We need the ring that sits between the rear bearing and the belt pulley on a band saw's lower shaft. It keeps the bearing's inner ring up against the shaft's shoulder and gives the pulley hub a face to stand against.

Take the bearing's rear face as zero. The inner ring is 40.2 mm across there; a thin shield starts just outside it, 0.6 mm below the face, and must not be touched. The pulley hub, 64 mm across, begins at 12 mm. The shaft is 29.98 mm and plain over this length. It turns at up to 205 rpm and brakes to rest in about a second. The pulley has its own key, so no torque passes here, only light end thrust. The ring must stay put by itself while the pulley is off. 400 a year.

The neighbours fix the length at 12 mm and the bore at 30 mm. What's left is how to touch the bearing and how to grip the shaft.

- **Nose:** 39 mm across and 1 mm long, so it bears on the 40.2 mm inner ring alone. A cone then opens to the full diameter at 2 mm, well clear of the shield.
- **Grip:** three M6 set screws at 120°, 7 mm from the bearing face. Three share the hold evenly round the shaft.
- **Outside:** 48 mm leaves a 9 mm wall. An 8 mm set screw gets thread over its whole length and ends about 1 mm below the surface, so nothing sticks out on a turning part.
- **Bore:** chamfered 0.5 mm at both ends, so it starts easily on the shaft.

It is turned from C45 bar, tapped in a jig and oiled. Every feature but the screw holes is round about one axis, so the lathe does nearly all the work.

The part in OpenSCAD (millimetres):

```openscad
// Shaft collar.

$fn = 96;

SHAFT_D = 30;
COLLAR_X = 146;
COLLAR_D = 48;
PULLEY_HUB_X = 158;
COLLAR_SCREW_X = 153;
THREE_WAYS = [30, 150, 270];

long = PULLEY_HUB_X - COLLAR_X;
edge = 0.5;

module radial_holes(d, z, angles, reach) {
    for (angle = angles)
        translate([0, 0, z])
            rotate([0, 90, angle])
                cylinder(d = d, h = reach);
}

// Corners (radius, z) revolved about z.
module turned(corners) {
    rotate_extrude()
        polygon(corners);
}

difference() {
    turned([
        [SHAFT_D / 2 + edge, 0],
        [19.5, 0],
        [19.5, 1],
        [COLLAR_D / 2, 2],
        [COLLAR_D / 2, long - 0.5],
        [COLLAR_D / 2 - 0.5, long],
        [SHAFT_D / 2 + edge, long],
        [SHAFT_D / 2, long - edge],
        [SHAFT_D / 2, edge]
    ]);
    radial_holes(6, COLLAR_SCREW_X - COLLAR_X, THREE_WAYS, 25);
}
```
